- Holds an angle encoder above a trailer hitch, in line with the hitch shaft.
- Datum: the hitch plate's top face on the shaft's axis.
- Plate: a spigot of 49.95 diameter and 3 high, true to the shaft's bearing; three M4 × 20 screws come up through its 15 mm on a 59 circle.
- Encoder, shaft down: 58 body, 50 pilot 3 long or more, three M4 threads on a 42 circle, and a 6 mm shaft 10 long.
- The hitch shaft's 6 mm end stands up to 11.
- A bellows coupling joins the two: 16 diameter, 19 long, from 3 to 22. It bears 0.2 of offset. Its set screws, at 7 and 19, are tightened after assembly.
- Load: the encoder's weight and a cable's tug.
- One a year, in a dry hall.

The coupling allows 0.2 of offset, so the bell centres at both ends: a 50 bore over the plate's spigot, with 0.05 of play, and a 50 recess, 3 deep, for the encoder's pilot. It is turned and bored from 6061 bar, from both ends.

The coupling ends at 22. A web from 23 to 27 clears it and carries the encoder; the M4 screws pass up through the web from inside. Its 24 mm hole lets the encoder's shaft through.

The foot is 68 across, which makes the wall 9 thick. The M4 threads on the 59 circle then sit in its middle, 7 deep for the 5 mm that the screws reach in. Above 14 the outside drops to 60, just over the encoder's body.

Two 6 mm holes through the wall, at 7 and 19, let a key reach the set screws once everything is closed.

The part in FreeCAD (millimetres):

```python
"""Encoder bell. A key reaches the coupling's two set screws through its wall."""

import math
import FreeCAD as App
import Part
from FreeCAD import Vector

UP = Vector(0, 0, 1)
LEFT = Vector(0, 1, 0)
PITCH = {2.5: 0.45, 3: 0.5, 4: 0.7, 5: 0.8, 6: 1, 8: 1.25, 10: 1.5, 12: 1.75}
CORE = {3: 2.5, 4: 3.3, 5: 4.2, 6: 5, 8: 6.8, 10: 8.5, 12: 10.2}
CLEAR = {2.5: 2.9, 3: 3.4, 4: 4.5, 5: 5.5, 6: 6.6, 8: 9, 10: 11, 12: 13.5}
EDGE = 0.5


def ring(d, count, start=0, z=0):
    return [Vector(d / 2 * math.cos(a), d / 2 * math.sin(a), z) for a in (math.radians(start + 360 * k / count) for k in range(count))]


ENCODER_PILOT_D = 50
ENCODER_PCD = 42
BELL_D, BELL_FOOT_D, BELL_FOOT_H, BELL_H, BELL_BORE, BELL_WEB, BELL_PCD = 60, 68, 14, 27, 50, 4, 59
BELL_STEPS = (
    [(BELL_FOOT_D, 0, BELL_FOOT_H), (BELL_D, BELL_FOOT_H, BELL_H + 3)],
    [(BELL_BORE, 0, BELL_H - BELL_WEB), (24, BELL_H - BELL_WEB, BELL_H), (ENCODER_PILOT_D, BELL_H, BELL_H + 3)],
)


def tap_blind(size, depth, points):
    """A thread, with its core hole three pitches deeper."""
    core_r = CORE[size] / 2
    core_depth = depth + 3 * PITCH[size]
    tools = []
    for p in points:
        tools.append(Part.makeCylinder(core_r, core_depth, p))
        tools.append(Part.makeCone(core_r, 0, 0.3 * CORE[size], p + UP * core_depth))
        tools.append(Part.makeCylinder(size / 2, depth, p))
    return tools


def turned_outline(steps):
    """Half the section of a turned piece in the XZ plane: up the outside, down the inside, with its edges broken."""
    outside, inside = steps
    corners = [Vector(d / 2, 0, z) for d, *zs in outside for z in zs] + [Vector(d / 2, 0, z) for d, *zs in inside for z in zs][::-1]
    points = []
    for a, b, c in zip(corners[-1:] + corners, corners, corners[1:] + corners[:1]):
        come, go = b - a, c - b
        if come.cross(go).y < 0 and min(come.Length, go.Length) > 2 * EDGE:
            points += [b - come * (EDGE / come.Length), b + go * (EDGE / go.Length)]
        else:
            points.append(b)
    return points


def turn(points):
    half = Part.Face(Part.makePolygon(points + points[:1]))
    return half.revolve(Vector(0, 0, 0), UP, 360)


BELL_WINDOW_D, BELL_WINDOW_Z = 6, (7, 19)

part = turn(turned_outline(BELL_STEPS))
for p in ring(ENCODER_PCD, 3, 0, BELL_H - BELL_WEB):
    part = part.cut(Part.makeCylinder(CLEAR[4] / 2, BELL_WEB, p))
for tool in tap_blind(4, 7, ring(BELL_PCD, 3, 60)):
    part = part.cut(tool)
for z in BELL_WINDOW_Z:
    part = part.cut(Part.makeCylinder(BELL_WINDOW_D / 2, BELL_FOOT_D / 2 + 1, Vector(0, 0, z), LEFT))

result = part
Part.show(result)
```
